- A thumb pushes this piece 5 mm sideways to free a case lid; a spring returns it, and the lid must also snap shut by itself.
- Datum: latch middle at the case's top edge; x is the opening direction, y up, z outward, mm. The slider's middle lies at x −2.5 shut, +2.5 open.
- Housing: inside 30.4 wide, y −1.6 to −25.4, between faces at z −1 and z −13. Front window 28 x 21.6, centred on y −13.5.
- Catch on the lid: neck 4.6 wide; below it a head 12 wide, y −6.5 to −10.5, z −12.6 to −9.6. It pulls up with 20 N.
- Spring: 6 across, axis y −17, z −5.9, seated at x 13; 17 long shut, pushing toward −x with 3 N, and 5 N when open.
- Fixed spring seats fill y −14.1 to −19.9 beyond x ±13; a rib under the spring reaches z −9.1.
- 2,000 a year.

Acetal slides on the housing without grease. All details stand on one plate, so a two-part mould parted at its sliding face makes the piece.

- The 24.6 x 23.4 x 1.6 plate runs behind the window's edges. A 23 x 21.2 block stands in the window and stops at its ends, which sets the 5 mm travel. A ridge 1.9 above the block gives the thumb a hold.
- The bolt lies over the catch's head with 0.3 of play. Shut, it laps the head by 3.4 mm: 20 N on 3.4 x 3 is 2 MPa. Open, it stands 1.6 clear.
- A 45° ramp, 3.6 high, reaches 0.2 past the head's edge, so a closing lid always pushes the bolt aside.
- Two runners, 6.8 apart at their tips, cage the spring, and the lug between them takes its push. Runners and bolt end 0.15 from the back face, so the slider cannot tilt far.

CAD program (CadQuery, mm):

```python
"""Latch slider, drawn at mid-travel: x = 0 is its own middle, 2.5 from where it lies shut or open."""

import math
import cadquery as cq

DRAFT = 1
RIB_DRAFT = 0.6
RIB = 1.2
PLAY = 0.15  # a side, round a nested part
LATCH_H = 27
LATCH_DEEP = 14.5
LATCH_PROUD = 0.5
LATCH_WALL = 1.5
SLIDER = (23, 21.2)
LATCH_SLIDE = 5
CATCH_NECK = 4.6
CATCH_HEAD = (-6.5, -10.5)
SPRING_D = 6
SPRING_FITTED = 17
SPRING_SEAT = (13, -17, -5.9)


def lean(height, draft):
    return abs(height) * math.tan(math.radians(draft))


def rect(x0, x1, y0, y1):
    return [(x0, y0), (x1, y0), (x1, y1), (x0, y1)]


def prism(length, width, r, y, z0, z1, draft=DRAFT):
    """A round-cornered plate extruded from z0 to z1, narrowing by the draft."""
    profile = cq.Sketch().rect(length, width).vertices().fillet(r)
    return cq.Workplane("XY", origin=(0, y, z0)).placeSketch(profile).extrude(z1 - z0, taper=draft)


def rib(corners, tip, root):
    """A rib or core blade that has this outline at its tip and thickens toward its root."""
    return (
        cq.Workplane("XY", origin=(0, 0, root))
        .polyline(corners)
        .close()
        .offset2D(lean(root - tip, RIB_DRAFT), "intersection")
        .extrude(tip - root, taper=RIB_DRAFT)
    )


LATCH_SEAM, LATCH_FACE = LATCH_WALL - LATCH_DEEP, LATCH_PROUD - LATCH_WALL  # the two inner faces that the slider runs between

y, face, back = -LATCH_H / 2, LATCH_FACE - PLAY, LATCH_SEAM + PLAY
(x, v, z), top, low = SPRING_SEAT, -LATCH_WALL - 0.45, CATCH_HEAD[0] + 0.3
tip, lug = (CATCH_NECK + LATCH_SLIDE) / 2 + 0.3, x - SPRING_FITTED + LATCH_SLIDE / 2 - 0.05

slider = prism(SLIDER[0] + 1.6, LATCH_H - 2 * LATCH_WALL - 0.6, 1, y, face, face - 1.6)
slider = slider.union(prism(*SLIDER, 1, y, face - 0.5, LATCH_PROUD - 0.2, draft=0))
slider = slider.union(prism(5, SLIDER[1] - 0.6, 1, y, 0, 2.2, draft=35))  # for the thumb

# Two runners cage the spring, which pushes on the lug between them; the catch's head presses the bolt back by its ramp
for s in (-1, 1):
    middle = v + s * (SPRING_D / 2 + 1)
    slider = slider.union(rib(rect(-11, 11, middle - RIB / 2, middle + RIB / 2), back, face - 1))
slider = slider.union(rib(rect(lug - 1.5, lug, v - 4, v + 4), z - SPRING_D / 2 + 0.1, face - 1))
slider = slider.union(
    rib([(tip, low), (tip + 5, low), (tip + 5, top), (tip + 3.6, top), (tip, top - 3.6)], back, face - 1)
)

result = slider
```
